Main case of a pump-mounted gearbox; 3,000 a year.

- Datum: cover joint, z = 0, wheel axis at x = y = 0; z runs towards the pump, x towards the pinion, axis at x = 113.
- Pump: face at z = 87, 100 mm spigot under 8 mm high, six M8 threads on a 142 mm circle, first at 30° from x. Screws enter from the joint side, each with a 14 mm copper sealing ring under its head. A 0.25 mm paper gasket lies between case and pump.
- Pinion bearing: 100 mm outside, 25 wide, outer face at z = 78; 5.2 kN radial, 2.4 kN axial.
- Gears: tip radii 70.5 (wheel) and 48.5, between z = 2 and 47. The wheel's hub, 65 mm across, reaches z = 76.5.
- Cover: flat joint, ten M8 x 50 screws, 27.9 mm reaching in, at (181.4, ±39.5), (116.3, ±78.7), (41.5, ±92.1), (-37.9, ±91.5), (-91.5, ±37.9). Two 5 mm dowels at (164.4, 61.3), (-60.2, -79.9). Four M8 jacking holes, whose screws press on the case's joint face at (133.4, ±76.3), (-81.1, ±56.8). 
- G 1/2 plugs, top and bottom, with 18 mm necks and 2.62 mm O-rings.
- Torque on the pump face 881 Nm; oil at 118 °C, 0.4 bar.
- Room: 330 x 235 mm.

The case must hold a bearing true to a pump spigot, carry 881 Nm and keep hot oil in. I cast it in A356-T6 in a metal die, with 5 mm walls and 1.5° of draft from the joint.

The pilot and the blind bearing seat are both bored to 100 H7, and the bearing rests on a ledge about 5.5 mm wide. The floor reaches from the screw seats to the pump face, too deep to cast solid, so pockets leave 4 mm ribs and a skin of about 6 mm. Each mounting hole gets a 15 mm milled seat inside.

The pad behind the bearing stands 1.5 mm back from the pump face, so it needs no machining and cannot touch the pump. A groove 3.6 mm wide and 2 mm deep round the joint takes a 2.62 mm cord. Screw bosses are tapped 31 mm deep, as aluminium threads need length. The ports sit on pads, with a 22.2 mm recess for the plug's O-ring.

The model, in build123d:

```python
"""Housing."""

import functools
import math
from build123d import *

CENTRES = 113
EGG_STEP = 20  # the small end's radii are so much less than the large end's
LEAN = math.degrees(math.asin(EGG_STEP / CENTRES))  # of the straight sides
CASE_R, WALL, DRAFT, CASE_ROUND = 90, 5, 1.5, 10
RIM_R, RIM_T, RAMP_BLEND = 100, 9.5, 14
BOSS_R, BOSS_BLEND, BOSS_PITCH_R = 12.5, 8, 99
END_BOSSES = 30  # degrees to each side, at the small end
SIDE_PITCH_R, SIDE_BOSSES = 98, (24.5, 100.5)  # along the straight sides, from the large end
JACK_LUG_R, DOWEL_LUG_R, LUG_BLEND = 10, 7, 4
STOCK, LEAD = 1.2, 2  # on cast faces that are machined, and the lead-ins of seats
SINK = 0.03  # a dome stands so far inside its boss
POINT = 0.18  # length of a 140 degree drill point, in diameters


def round_wheel(angle, r=BOSS_PITCH_R):
    return Rot(0, 0, angle) * Pos(r, 0)


def round_pinion(angle, r=BOSS_PITCH_R):
    return Pos(CENTRES, 0) * round_wheel(angle, r - EGG_STEP)


PINION_AXIS = Pos(CENTRES, 0)
BOSSES = [round_pinion(-END_BOSSES), round_pinion(END_BOSSES)]
BOSSES += [round_wheel(90 - LEAN, SIDE_PITCH_R) * Pos(0, -s) for s in SIDE_BOSSES[::-1]]
BOSSES += [round_wheel(a) for a in (112.5, 157.5, -157.5, -112.5)]
BOSSES += [round_wheel(LEAN - 90, SIDE_PITCH_R) * Pos(0, s) for s in SIDE_BOSSES]
JACK_LUGS = [round_pinion(75), round_wheel(145), round_wheel(-145), round_pinion(-75)]
HOUSING_DOWELS, COVER_DOWELS = ([round_pinion(50 * side, RIM_R), round_wheel(-127 * side, RIM_R)] for side in (1, -1))
PUMP_FACE, FRONT, PAD_TOP = 87, 81.5, 85.5
HOUSING_BOSS_L, HOUSING_NOSE = 49.5, 10
HOUSING_LUGS = [(JACK_LUGS[::3], JACK_LUG_R, 21, 3), (JACK_LUGS[1:3], JACK_LUG_R, 22, 7), (HOUSING_DOWELS, DOWEL_LUG_R, 20, 6)]  # places, radius, length, end radius
FLANGE_D, PAD_D, RELIEF_D = 171, 98, 88
PILOT_D, PILOT_DEPTH, OPENING_D = 100, 8, 89  # H7 pilot for the pump's spigot
MOUNT_PCD, CLEAR_D, MOUNT_SEAT_D = 142, 9, 15  # six M8 screws into the pump
MOUNT_HOLES = [round_wheel(30 + 60 * k, MOUNT_PCD / 2) for k in range(6)]
DECK, FLOOR, FLANGE_FLOOR, RIB = 56.5, 75, 81, 4  # ribbed floor inside
PORT_Z, PORT_FACE, PORT_SPOT_D = 30, 97, 33
PORT_PAD_W, PORT_PAD_END = 37, 49.5
PORT_D = 20.955
PORT_DEPTH = 15
PORT_RECESS_D, PORT_RECESS_DEPTH, PORT_LEAD = 22.2, 3.2, 1.2  # for the plug's O-ring
PORTS = [Rot(-90 * side, 0, 0) * Pos(0, -PORT_Z * side, PORT_FACE) for side in (1, -1)]
LABEL_W, LABEL_FROM, LABEL_DEPTH = 51, 50, 1
LABEL_PAD_APEX, LABEL_PAD_H, LABEL_PAD_END = 96, 2.2, 70  # its flanks slope at 45 degrees from the apex
GROOVE_R, GROOVE_W, GROOVE_DEPTH = 89, 3.6, 2  # for the case O-ring
M8_DRILL, BOSS_THREAD, BOSS_DRILL_DEPTH = 6.8, 31, 36
FRONT_BEARING = (45, 100, 25)  # 6309: bore, outside, width
HOUSING_SEAT = 78
DOWEL_IN = 7
DOWEL_DRILL = 4.8
DOWEL_PRESS_D = 4.98
SCREW_D = 8
UP = (Align.CENTER, Align.CENTER, Align.MIN)


def egg(r):
    """The case's outline, with radius r at the large end."""
    up, down, small = Vector(1, 0).rotate(Axis.Z, 90 - LEAN), Vector(1, 0).rotate(Axis.Z, LEAN - 90), r - EGG_STEP
    with BuildSketch(mode=Mode.PRIVATE) as outline:
        with BuildLine():
            large_end = ThreePointArc(up * r, (-r, 0), down * r)
            small_end = ThreePointArc(down * small + (CENTRES, 0), (CENTRES + small, 0), up * small + (CENTRES, 0))
            Line(large_end @ 1, small_end @ 0)
            Line(small_end @ 1, large_end @ 0)
        make_face()
    return outline.sketch


def section(points):
    """A half section in the XZ plane, through points (r, z) or (r, z, corner radius)."""
    with BuildSketch(mode=Mode.PRIVATE) as half:
        Polygon(*[p[:2] for p in points], align=None)
        for r, z, radius in [p for p in points if len(p) > 2]:
            fillet(half.vertices().sort_by_distance((r, z))[0], radius)
    return Plane.XZ * half.sketch


def turned(points):
    with BuildPart(mode=Mode.PRIVATE) as body:
        revolve(section(points), Axis.Z)
    return body.part


def drafted(outline, z, height, taper=DRAFT, edge=0):
    """An outline at z, raised with draft, its top edge rounded."""
    with BuildPart(mode=Mode.PRIVATE) as body:
        for face in (Pos(0, 0, z) * outline).faces():
            extrude(face, amount=height, taper=taper)
        if edge:
            fillet(body.edges().group_by(Axis.Z)[-1], edge)
    return body.part


def drawn_in(z):
    return z * math.tan(math.radians(DRAFT))


def ear(r):
    """Section of a boss or lug: round outside, square towards the wall."""
    with BuildSketch(mode=Mode.PRIVATE) as outline:
        Circle(r)
        Rectangle(20, 2 * r, align=(Align.MAX, Align.CENTER))
    return outline.sketch


def disc(r, at=Pos(0, 0)):
    with BuildSketch(mode=Mode.PRIVATE) as outline:
        with Locations(at):
            Circle(r)
    return outline.sketch


def pocket(face, z, floor, corner, edge):
    """A cored pocket from z to its floor, with draft, round corners and a round bottom edge."""
    with BuildPart(mode=Mode.PRIVATE) as core:
        with BuildSketch(Plane.XY.offset(z)) as outline:
            add(face)
            fillet(outline.vertices(), corner)
        extrude(amount=floor - z)
        draft(core.faces().filter_by(Plane.XY, reverse=True), Plane.XY.offset(z), DRAFT)
        fillet(core.edges().group_by(Axis.Z)[-1], edge)
    return core.part


def blind_hole(d, depth, drill_d, drill_depth):
    """A tapped or reamed hole along +z, with its drill's run-out and point."""
    return turned([(0, 0), (d / 2, 0), (d / 2, depth), (drill_d / 2, depth), (drill_d / 2, drill_depth), (0, drill_depth + POINT * drill_d)])


def seat(d, mouth, floor, lead=LEAD):
    """A bored seat with a 30 degree lead-in at its mouth."""
    inside = mouth + math.copysign(lead, floor - mouth)
    return turned([(0, mouth), (d / 2 + lead * math.tan(math.radians(30)), mouth), (d / 2, inside), (d / 2, floor), (0, floor)])


def case_half(height, boss_l, nose, lugs):
    """The solid that housing and cover start from: tub, rim, blended screw bosses and lugs."""
    neck = boss_l - nose
    with BuildPart(mode=Mode.PRIVATE) as half:
        add(drafted(egg(RIM_R), 0, RIM_T))
        extrude(half.faces().sort_by(Axis.Z)[-1], amount=RIM_R - CASE_R + 2, taper=45)
        fillet(half.edges().group_by(Axis.Z)[2], 3)
        add(drafted(egg(CASE_R), 0, height, edge=CASE_ROUND))
        fillet(half.edges(Select.NEW), RAMP_BLEND)
        with Locations(BOSSES):
            add(drafted(ear(BOSS_R), 0, neck))
        fillet(half.edges(Select.NEW).filter_by_position(Axis.Z, 0.1, neck - 0.1), BOSS_BLEND)
        with BuildSketch(mode=Mode.PRIVATE) as noses:  # the bosses' domed ends run straight into the wall
            add(egg(CASE_R - drawn_in(neck) - SINK))
            with Locations(BOSSES):
                add(ear(BOSS_R - drawn_in(neck) - SINK))
            fillet(noses.vertices(), BOSS_BLEND + SINK)
        add(drafted(noses.sketch, neck - 1, nose + 1, taper=0, edge=nose + 0.1))
        for places, r, length, edge in lugs:
            with Locations(places):
                add(drafted(ear(r), 0, length, edge=edge))
            fillet(half.edges(Select.NEW).filter_by_position(Axis.Z, 0.1, height), LUG_BLEND)
    return half.part


def port_pads():
    """The two pads, level with the rim, and their blends into the wall."""
    with BuildPart(mode=Mode.PRIVATE) as pad:
        with BuildSketch(Plane.XZ.offset(-CASE_R + WALL)) as outline:
            with Locations((0, RIM_T / 2)):
                Trapezoid(PORT_PAD_W, PORT_PAD_END - RIM_T / 2, 90 - DRAFT, align=(Align.CENTER, Align.MIN))
            fillet(outline.vertices().group_by(Axis.Y)[-1], 8)
        extrude(amount=-20)
        add(drafted(disc(RIM_R - 0.1), 0, FRONT), mode=Mode.INTERSECT)
        fillet(pad.faces().filter_by(GeomType.CONE)[0].edges().sort_by(Axis.Z)[1:], 2)
        add(Rot(0, 0, 180) * pad.part)
        add(drafted(disc(CASE_R - 0.2), 0, DECK))
        fillet(pad.edges(Select.NEW).filter_by_position(Axis.Z, RIM_T, DECK), 2)
    return pad.part


def label_pad():
    face_r = CASE_R - EGG_STEP + LABEL_PAD_H
    with BuildPart(mode=Mode.PRIVATE) as recess:
        with BuildSketch(Plane.YZ) as outline:
            with Locations((0, LABEL_FROM)):
                Trapezoid(LABEL_W, FRONT - LABEL_FROM, 90 + DRAFT, align=(Align.CENTER, Align.MIN))
            fillet(outline.vertices(), 2)
        extrude(amount=face_r)
        add(drafted(disc(face_r - LABEL_DEPTH), 0, FRONT), mode=Mode.SUBTRACT)
    with BuildPart(mode=Mode.PRIVATE) as pad:
        with BuildSketch(mode=Mode.PRIVATE) as outline:
            Polygon((LABEL_PAD_APEX, 0), (LABEL_PAD_APEX - 45, 45), (LABEL_PAD_APEX - 45, -45), align=None)
            Circle(face_r, mode=Mode.INTERSECT)
            fillet(outline.vertices().group_by(Axis.X)[-1], 6)
        add(drafted(outline.sketch, 0, LABEL_PAD_END, edge=1))
        add(recess.part, mode=Mode.SUBTRACT)
        ramp_r, top, end = RIM_R - EGG_STEP + RIM_T - drawn_in(RIM_T) - SINK, RIM_T + 1, RIM_T + RAMP_BLEND + WALL  # the rim's ramp has the radius ramp_r - z
        corner = ramp_r - face_r + drawn_in(ramp_r - face_r)
        blend = section([(face_r - WALL, top), (ramp_r - top, top), (ramp_r - corner, corner, RAMP_BLEND), (face_r - drawn_in(end) - SINK, end), (face_r - WALL, end)])
        revolve(Rot(0, 0, -END_BOSSES) * blend, Axis.Z, 2 * END_BOSSES)  # the pad blends into the ramp, from boss to boss
    return pad.part


@functools.cache
def housing_outside():
    with BuildPart(mode=Mode.PRIVATE) as outside:
        add(case_half(FRONT, HOUSING_BOSS_L, HOUSING_NOSE, HOUSING_LUGS))
        flange = drafted(disc(FLANGE_D / 2 + drawn_in(PUMP_FACE - FLOOR)), FLOOR, PUMP_FACE - FLOOR)
        add(flange + drafted(disc(PAD_D / 2, PINION_AXIS), FLOOR, PAD_TOP - FLOOR, edge=2))
        fillet(outside.edges(Select.NEW), 1.5)
        add([port_pads(), PINION_AXIS * label_pad()])
        with Locations(PINION_AXIS * Pos(0, 0, PAD_TOP + WALL) * Rot(180, 0, 0)):  # the flange is notched over the pad
            add(drafted(disc(RELIEF_D / 2), 0, WALL, edge=1.5), mode=Mode.SUBTRACT)
        with Locations(Pos(0, 0, PUMP_FACE) * Rot(180, 0, 0)):
            add(drafted(disc(PILOT_D / 2 - STOCK), 0, PILOT_DEPTH - STOCK, edge=1), mode=Mode.SUBTRACT)
            add(drafted(disc(OPENING_D / 2 - STOCK), 0, PUMP_FACE - DECK), mode=Mode.SUBTRACT)
    return outside.part


@functools.cache
def housing_room():
    """The oil room, with its ribbed floor and the cored bearing seat"""
    seat_r = FRONT_BEARING[1] / 2
    with BuildSketch(mode=Mode.PRIVATE) as floor:
        add(egg(CASE_R - WALL - drawn_in(DECK)))
        Circle(OPENING_D / 2 + RIB, mode=Mode.SUBTRACT)
        with PolarLocations(CASE_R / 2, 12):
            Rectangle(CASE_R, RIB, mode=Mode.SUBTRACT)
        with Locations(MOUNT_HOLES):
            SlotCenterPoint((7, 0), (14, 0), 2 * CLEAR_D, mode=Mode.SUBTRACT)
        with Locations(PINION_AXIS):
            Circle(seat_r + WALL, mode=Mode.SUBTRACT)
            with PolarLocations(seat_r + 10, 5, -90, 180, endpoint=True):
                Rectangle(20, RIB, mode=Mode.SUBTRACT)
    under_flange = floor.sketch & (disc(FLANGE_D / 2 - WALL) - disc(PILOT_D / 2 + WALL))
    with BuildPart(mode=Mode.PRIVATE) as room:
        add(drafted(egg(CASE_R - WALL), 0, DECK))
        add([pocket(face, DECK, FLOOR, 2.5, 1.5) for face in floor.faces()])
        add([pocket(face, DECK, FLANGE_FLOOR, 3, 1.5) for face in under_flange.faces() if face.area > 250])
        add(drafted(disc(seat_r - STOCK, PINION_AXIS), DECK, HOUSING_SEAT - STOCK - DECK, edge=1))
        add(drafted(disc(seat_r - WALL, PINION_AXIS), DECK, FLANGE_FLOOR - DECK, edge=1))
    return room.part


with BuildPart() as housing:
    add(housing_outside())
    add(housing_room(), mode=Mode.SUBTRACT)
    add(seat(PILOT_D, PUMP_FACE, PUMP_FACE - PILOT_DEPTH), mode=Mode.SUBTRACT)
    Cylinder(OPENING_D / 2, PUMP_FACE, align=UP, mode=Mode.SUBTRACT)
    add(PINION_AXIS * seat(FRONT_BEARING[1], DECK, HOUSING_SEAT), mode=Mode.SUBTRACT)
    with BuildSketch():
        add(egg(GROOVE_R + GROOVE_W / 2))
        add(egg(GROOVE_R - GROOVE_W / 2), mode=Mode.SUBTRACT)
    extrude(amount=GROOVE_DEPTH, mode=Mode.SUBTRACT)
    with Locations(MOUNT_HOLES):
        Cylinder(CLEAR_D / 2, PUMP_FACE, align=UP, mode=Mode.SUBTRACT)
        Cylinder(MOUNT_SEAT_D / 2, DECK + STOCK, align=UP, mode=Mode.SUBTRACT)
    with Locations(BOSSES):
        add(blind_hole(SCREW_D, BOSS_THREAD, M8_DRILL, BOSS_DRILL_DEPTH), mode=Mode.SUBTRACT)
    with Locations(HOUSING_DOWELS):
        add(blind_hole(DOWEL_PRESS_D, DOWEL_IN + 1, DOWEL_DRILL, DOWEL_IN + 2), mode=Mode.SUBTRACT)
    with Locations(PORTS):
        Cylinder(PORT_SPOT_D / 2, WALL, align=UP, mode=Mode.SUBTRACT)
        add(seat(PORT_RECESS_D, 0, -PORT_RECESS_DEPTH, PORT_LEAD), mode=Mode.SUBTRACT)
        Cylinder(PORT_D / 2, 2 * PORT_DEPTH, mode=Mode.SUBTRACT)

result = housing.part
```
